An air-driven therapy glove carries a chain of rubber bellows along the back of each digit. This part anchors the chain's first bellows to the cloth on the back of the hand and lets air in from a tube.

- Datum: the air way's axis, 13 mm above the cloth, which is 2 mm neoprene.
- Front: a bellows neck of 9.7 mm bore, 0.85 mm wall and 5.6 mm length, with two beads 0.4 mm high. It must come off for service.
- Rear: an ABS tube nipple with a flange 8.9 mm across and 1.2 mm thick, 6.7 mm long overall. Its tube swells to 8.8 mm over the barb.
- Air from -60 to +120 kPa. At the top, bellows and air push this part back with 17 N along the axis.
- Neighbours stand as close as 18.5 mm, centre to centre, across the hand.
- 100,000 a year.

The 17 N acts 13 mm above the cloth, so it tries to peel the foot up. I sew the part down: the sole runs on 3.5 mm at each end, with four 1.3 mm holes per flange. The rows are 17.6 mm apart, so the row on the lifting side takes 17 × 13 / 17.6 = 13 N.

At the front, a 10.2 mm spigot stretches the neck by 5%, and a 1 mm groove round it squeezes wall and bead by a fifth. That seals without glue, and the spigot keeps the neck from collapsing under vacuum. At the rear, a socket 9 mm across and 7 mm deep takes the whole nipple and the swollen tube. A 1.5 mm wall with a 4 mm hole parts the two.

At 100,000 a year it is injection-moulded, in ABS so that the nipple glues in well. Side cores form both ends. A third hollows the foot from the front, which avoids a thick lump and leaves the 1.5 mm sole whole. The foot is just under 16 mm wide.

The model, in CadQuery:

```python
"""Base collar."""

import math
import cadquery as cq

COLLAR_D, COLLAR_L, AIR_WAY_H = 14.5, 14, 13
SIDE_DRAFT, END_DRAFT, DRAFT = 3, 2, 1
SOLE_T, CORING_SIZE = 1.5, (12, 4.2)  # the foot is cored from the end, so that the sole stays whole
SPIGOT_D = 10.2
SPIGOT_BORE = 7.8
GROOVE_W = 1
GROOVE_L = 6
FLANGE_L, TACK_HOLE_D, TACK_PITCH, TACK_EDGE, TACK_HOLES = 3.5, 1.3, 3.4, 1.7, 4
LEAD_IN = 0.3
SOCKET_D, SOCKET_L, SOCKET_BORE, PIN_TAPER = 9, 7, 4, 0.011  # room for the tube as it swells over a barb; core pins narrow by 0.6 degrees a side


def turned(outline):
    """A solid of revolution about x, from its (x, radius) outline."""
    return cq.Workplane("XY").polyline(outline).close().revolve(360, (0, 0, 0), (1, 0, 0))


def tube_socket(mouth, sense, wall, past=1):
    """A nipple's seat, with a lead-in, a shoulder to stop on, and a bore through the wall behind it."""
    r, bore = SOCKET_D / 2, SOCKET_BORE / 2
    outline = [(SOCKET_L + wall, 0), (SOCKET_L + wall, bore - PIN_TAPER * wall), (SOCKET_L, bore), (SOCKET_L, r), (LEAD_IN, r + PIN_TAPER * SOCKET_L), (0, r + LEAD_IN), (-past, r + LEAD_IN), (-past, 0)]
    return turned([(mouth - sense * depth, radius) for depth, radius in outline])


def neck_socket(mouth, sense, reach, past=1):
    """The groove for a neck, with a lead-in on both sides, and the spigot's bore, which reaches so far from the mouth."""
    inner, outer, bore, taper = SPIGOT_D / 2, SPIGOT_D / 2 + GROOVE_W, SPIGOT_BORE / 2, PIN_TAPER * GROOVE_L / 2
    outline = [(reach, 0), (reach, bore - PIN_TAPER * reach), (LEAD_IN, bore), (LEAD_IN, inner - taper - LEAD_IN), (3 * LEAD_IN, inner - taper), (GROOVE_L, inner + taper),
               (GROOVE_L, outer - taper), (LEAD_IN, outer + taper), (0, outer + LEAD_IN), (-past, outer + LEAD_IN), (-past, 0)]
    return turned([(mouth - sense * depth, radius) for depth, radius in outline])


def foot_coring(length, sense, past=1):
    """The hollow in a foot, open at the end that lies under a bellows."""
    centre = (sense * length / 2, 0, SOLE_T - AIR_WAY_H + CORING_SIZE[1] / 2)
    mouth = cq.Workplane(cq.Plane(centre, (0, 1, 0), (-sense, 0, 0))).placeSketch(
        cq.Sketch().rect(*CORING_SIZE).vertices().fillet(0.6)
    )
    return mouth.extrude(length - SOLE_T, taper=DRAFT / 2).union(mouth.extrude(-past))


def arch(length):
    """The body of a collar: a round back on a flared foot, whose sole runs on as a flange at each end."""
    r, side, end = COLLAR_D / 2, math.radians(SIDE_DRAFT), math.tan(math.radians(END_DRAFT))
    shoulder_y, shoulder_z = r * math.cos(side), r * math.sin(side)
    foot = shoulder_y + (AIR_WAY_H + shoulder_z) * math.tan(side)
    back = (
        cq.Workplane("YZ")
        .moveTo(shoulder_y, shoulder_z)
        .lineTo(foot, -AIR_WAY_H)
        .lineTo(-foot, -AIR_WAY_H)
        .lineTo(-shoulder_y, shoulder_z)
        .threePointArc((0, r), (shoulder_y, shoulder_z))
        .close()
        .extrude(length, both=True)
    )
    ends = (
        cq.Workplane("XZ")
        .polyline([(sense * (length / 2 - z * end), z) for sense, z in ((-1, -AIR_WAY_H - 1), (1, -AIR_WAY_H - 1), (1, r + 1), (-1, r + 1))])
        .close()
        .extrude(COLLAR_D, both=True)
    )
    back = (
        back.intersect(ends)
        .edges()
        .filter(lambda e: e.Center().z > 0.1 - AIR_WAY_H and e.BoundingBox().xlen < 1)
        .fillet(0.5)
    )
    floor = cq.Workplane("XY", origin=(0, 0, -AIR_WAY_H))
    sole = floor.placeSketch(
        cq.Sketch().rect(length + 2 * FLANGE_L, COLLAR_D).vertices().fillet(1)
    ).extrude(SOLE_T, taper=SIDE_DRAFT)
    # The row of holes in each flange of a sole.
    tack_holes = (
        cq.Workplane("XY", origin=(0, 0, -AIR_WAY_H))
        .rarray(length + 2 * (FLANGE_L - TACK_EDGE), TACK_PITCH, 2, TACK_HOLES)
        .circle(TACK_HOLE_D / 2)
        .extrude(SOLE_T)
    )
    return back.union(sole).cut(tack_holes)


result = (
    arch(COLLAR_L)
    .cut(tube_socket(-COLLAR_L / 2, -1, SOLE_T))
    .cut(neck_socket(COLLAR_L / 2, 1, COLLAR_L - SOCKET_L - SOLE_T))
    .cut(foot_coring(COLLAR_L, 1))
)
```
